This fixed foot carries the turning head of a truck's water cannon and feeds it through a 50 mm waterway, in salt spray and frost; 800 are needed a year. Measured up from the inlet face, it stands on a steel flange with six M10 threads on a 125 mm circle and a 52 x 70 mm gasket, and carries a 98 mm spindle flange whose underside is at 34 mm, with a 63 mm socket that has its floor and a 55 x 2 mm face O-ring at 37 mm, four M8 threads on an 86 mm circle at 45 degrees, and a 6 mm dowel on a 76 mm circle at 150 degrees, reaching down to 22 mm. It also takes an M10 x 1 drain valve, 12 bar, 58 N m of twist and a 235 N side push 297 mm up.

Salt water on a steel flange rules out bare aluminium, so I use 304, investment cast, turned at both ends and passivated. The M8 screws enter from below. Their 14 mm counterbores end at 19 mm height, which sinks the heads and leaves 9 mm of boss above them. The counterbores start 36 mm from the axis, so the 70 mm gasket seals inside them.

The four bosses are 20 mm round and stop at 28 mm, clear of the spindle's flange. Contact is on a 62.94 mm spigot that rises to 37 mm and closes the face O-ring. The neck is 66 mm outside, an 8 mm wall, which gives 1.2 x 25 / 8 = 3.8 MPa at 12 bar. Webs tie the bosses to it.

A small boss holds the dowel in a hole 7 mm deep, 1 mm more than the pin needs. The drain valve screws into a flat pad on the neck. The foot is 146 mm across and 6 mm thick. A 1 mm step starts 7 mm inside its hole centres, so M10 heads need washers with one side cut back.

The model, in CadQuery:

```python
"""Base."""

from math import cos, hypot, radians, sin
import cadquery as cq

PAN_LEVEL = 74  # pan worm above the inlet face
WATERWAY = 50
CH = 0.5  # lead-ins and broken edges
CLEAR = {3: 3.4, 4: 4.5, 5: 5.5, 6: 6.6, 8: 9}
RING_Z0 = -40
SPIGOT_D, SPIGOT_DEPTH = 63, 3
SPIGOT_R = SPIGOT_D / 2 - 0.03
SEAT_Z = RING_Z0 + SPIGOT_DEPTH
RING_PCD = 86  # four M8, tightened to 6 N m only: they draw the flange onto the spigot, across a gap, and a dowel takes the torque
PIN_D = 6
PIN_PLAY = 0.1
PIN_PCD = 76
DOWEL_ANGLE = 150
BASE_D, BASE_T, BASE_PCD, BASE_HOLE = 146, 6, 125, 11
STEP_D, STEP_Z, BASE_NECK_D = 109, 7, 66
BOSS_D, BOSS_Z, BOSS_WEB, BOSS_BLEND, BOSS_FOOT = 20, 28, 14, 1.5, 1.2
BASE_TOP = PAN_LEVEL + SEAT_Z
DOWEL_BOSS_D, DOWEL_DEPTH = 12, 7
BASE_SEAT_Z, BASE_COUNTERBORE = 19, 14  # the truck's gasket seals on the land inside these
DRAIN_Y, DRAIN_Z, DRAIN_PAD, DRAIN_THREAD = 36, 17, 16, (10, 1)  # M10 x 1


def around(diameter, count, start=0):
    """Points evenly spaced on a circle."""
    return [(diameter / 2 * cos(radians(start + 360 * k / count)), diameter / 2 * sin(radians(start + 360 * k / count))) for k in range(count)]


RING_HOLES = around(RING_PCD, 4, 45)
(DOWEL,) = around(PIN_PCD, 1, DOWEL_ANGLE)


def turned(points, origin=(0, 0, 0)):
    """A turned piece through corners (radius, z)."""
    return cq.Workplane("XZ", origin=origin).polyline(points).close().revolve()


def pin_hole(diameter, depth, origin):
    """A hole with a lead-in."""
    r = diameter / 2
    return turned([(0, 0), (r + CH, 0), (r, -CH), (r, -depth), (0, -depth)], origin)


def blend_corner(edge):
    """Whether an upright edge of the wall is blended."""
    p = edge.Center()
    return abs(p.x) > 1 and abs(p.y) > 1 and (
        hypot(p.x, p.y) < RING_PCD / 2 - 3
        or hypot(p.x - DOWEL[0], p.y - DOWEL[1]) < DOWEL_BOSS_D / 2 + 0.01
    )


def foot_edge(edge):
    """Whether an edge lies where the wall meets the step."""
    p = edge.startPoint()
    return abs(edge.Center().z - STEP_Z) < 0.01 and hypot(p.x, p.y) < STEP_D / 2 - 0.2


def base_body():
    """The base before it is bored and drilled."""
    flange = turned([(0, 0), (BASE_D / 2 - CH, 0), (BASE_D / 2, CH), (BASE_D / 2, BASE_T - CH), (BASE_D / 2 - CH, BASE_T), (STEP_D / 2 + 1, BASE_T), (STEP_D / 2, STEP_Z), (0, STEP_Z)])
    outline = (
        cq.Sketch()
        .circle(BASE_NECK_D / 2)
        .rect(RING_PCD - BOSS_D / 2, BOSS_WEB, 45)
        .rect(RING_PCD - BOSS_D / 2, BOSS_WEB, -45)
        .push(RING_HOLES)
        .circle(BOSS_D / 2)
        .reset()
        .push([(0, DRAIN_Y / 2)])
        .rect(DRAIN_PAD, DRAIN_Y)  # drain pad
        .reset()
        .push([DOWEL])
        .circle(DOWEL_BOSS_D / 2)
        .reset()
        .clean()
    )
    wall = (
        cq.Workplane("XY", origin=(0, 0, STEP_Z))
        .placeSketch(outline)
        .extrude(BOSS_Z - STEP_Z)
        .edges("|Z")
        .filter(blend_corner)
        .fillet(BOSS_BLEND)
    )
    spigot = turned([(0, BOSS_Z - 1), (SPIGOT_R, BOSS_Z - 1), (SPIGOT_R, BASE_TOP - CH), (SPIGOT_R - CH, BASE_TOP), (0, BASE_TOP)])
    return (
        flange.union(wall)
        .edges()
        .filter(foot_edge)
        .fillet(BOSS_FOOT)
        .faces(">Z")
        .edges()
        .fillet(BOSS_FOOT)
        .union(spigot)
    )


waterway = turned([(0, 0), (WATERWAY / 2 + CH, 0), (WATERWAY / 2, CH), (WATERWAY / 2, BASE_TOP - CH), (WATERWAY / 2 + CH, BASE_TOP), (0, BASE_TOP)])
base_holes = cq.Workplane("XY").pushPoints(around(BASE_PCD, 6)).circle(BASE_HOLE / 2).extrude(BASE_T)
counterbores = cq.Workplane("XY").pushPoints(RING_HOLES).circle(BASE_COUNTERBORE / 2).extrude(BASE_SEAT_Z)
ring_holes = cq.Workplane("XY").pushPoints(RING_HOLES).circle(CLEAR[8] / 2).extrude(BOSS_Z)
drain = cq.Workplane("XZ", origin=(0, DRAIN_Y, DRAIN_Z)).circle(DRAIN_THREAD[0] / 2).extrude(DRAIN_Y / 2)

result = (
    base_body()
    .cut(waterway)
    .cut(base_holes)
    .cut(counterbores)
    .cut(ring_holes)
    .cut(drain)
    .cut(pin_hole(PIN_D + PIN_PLAY, DOWEL_DEPTH, (*DOWEL, BOSS_Z)))
)
```
